- Turns a row of twelve blue diodes into one even light bar, seen from across a warehouse and from the side.
- It sits in a curved panel: outside radius 570, 2 thick, curved along the bar. The slot is 191.2 × 19.2 with round ends, and the panel's edge lies 15 above the slot's centre.
- Datum: the panel's outer face at the slot's centre.
- The lens also carries the diodes' circuit board, 214 × 20 × 1.6, with its front at 24 behind the datum. Two 2.9 tapping screws pass through the board at ±101.
- A plug is pushed onto the back of the board at its middle.
- Knocks from passing boxes are likely.
- 1,200 a year.

One moulding can be window, diffuser and board holder, and 1,200 a year pays for a small mould. Diffusing blue polycarbonate survives knocks.

The nose's taper is drawn from 190 × 18 mm at 15 mm behind the datum. Where it leaves the flange the nose is 189.6 mm long and, at the middle, 17.1 mm high, which leaves 0.8 to 1.1 mm of play round it in the slot. It stands 6 mm proud with a rounded rim, so it shows from the side. Walls are 2.5 mm, and the nose has 2° of draft. At the middle, the inside of its front lies 27.5 mm from the board, which gives the diodes' light room to merge.

Behind the panel a flange, 216 × 27 mm, follows the curve and gives a wide face for adhesive. It ends 1.5 mm short of the panel's edge.

Two bosses at ±101 mm reach back to the board, with 2.3 mm pilot holes for the screws. Two thin posts at the middle back the board against the push of the plug.

The part in CadQuery (millimetres):

```python
"""Light lens."""

import cadquery as cq

end_radius = 570
panel_t = 2
light_l = 190
light_h = 18
light_proud = 6
lens_wall = 2.5
lens_flange_l = 216
lens_flange_h = 27
lens_draft = 2
lens_boss_x, lens_boss_d, lens_boss_z, lens_pilot_d, lens_pilot_depth = 101, 6.5, -24, 2.3, 9.5
lens_post_y, lens_post_d = 8.6, 2.6


def lens_drum(height):
    """The end panel's curve, raised by height, in a lens's coordinates."""
    return (
        cq.Workplane("XZ", origin=(0, 2 * lens_flange_h, -end_radius))
        .circle(end_radius + height)
        .extrude(4 * lens_flange_h)
    )


def lens_nose(inset):
    """The bar that stands through the panel, less inset."""
    return (
        cq.Workplane("XY", origin=(0, 0, -15))
        .slot2D(light_l - 2 * inset, light_h - 2 * inset)
        .extrude(25, taper=lens_draft)
        .intersect(lens_drum(light_proud - inset))
        .faces("%CYLINDER")
        .edges()
        .fillet(4 - inset)
    )


def cones(points, bottom_radius, top_radius, height):
    """Upright cones that stand on the plane of the bosses' ends."""
    cone = cq.Solid.makeCone(bottom_radius, top_radius, height)
    return (
        cq.Workplane("XY", origin=(0, 0, lens_boss_z))
        .pushPoints(points)
        .eachpoint(lambda loc: cone.moved(loc), True)
    )


nose, hollow = lens_nose(0), lens_nose(lens_wall)
bosses = [(-lens_boss_x, 0), (lens_boss_x, 0)]
posts = [(0, -lens_post_y), (0, lens_post_y)]

lens = (
    cq.Workplane("XY", origin=(0, 0, lens_boss_z))
    .rect(lens_flange_l, lens_flange_h)
    .extrude(-lens_boss_z)
    .edges("|Z")
    .fillet(4)
    .intersect(lens_drum(-panel_t))
    .union(nose)
    .cut(lens_drum(-panel_t - lens_wall))
    .cut(hollow)
    .union(cones(bosses, lens_boss_d / 2, lens_boss_d / 2 + 0.2, lens_pilot_depth + 2.2))
    .cut(cones(bosses, lens_pilot_d / 2 + 0.05, lens_pilot_d / 2 - 0.05, lens_pilot_depth))
    # they back the board where it is plugged
    .union(cones(posts, lens_post_d / 2, lens_post_d / 2 + 0.2, -lens_boss_z - panel_t - lens_wall / 2))
)

result = lens
```
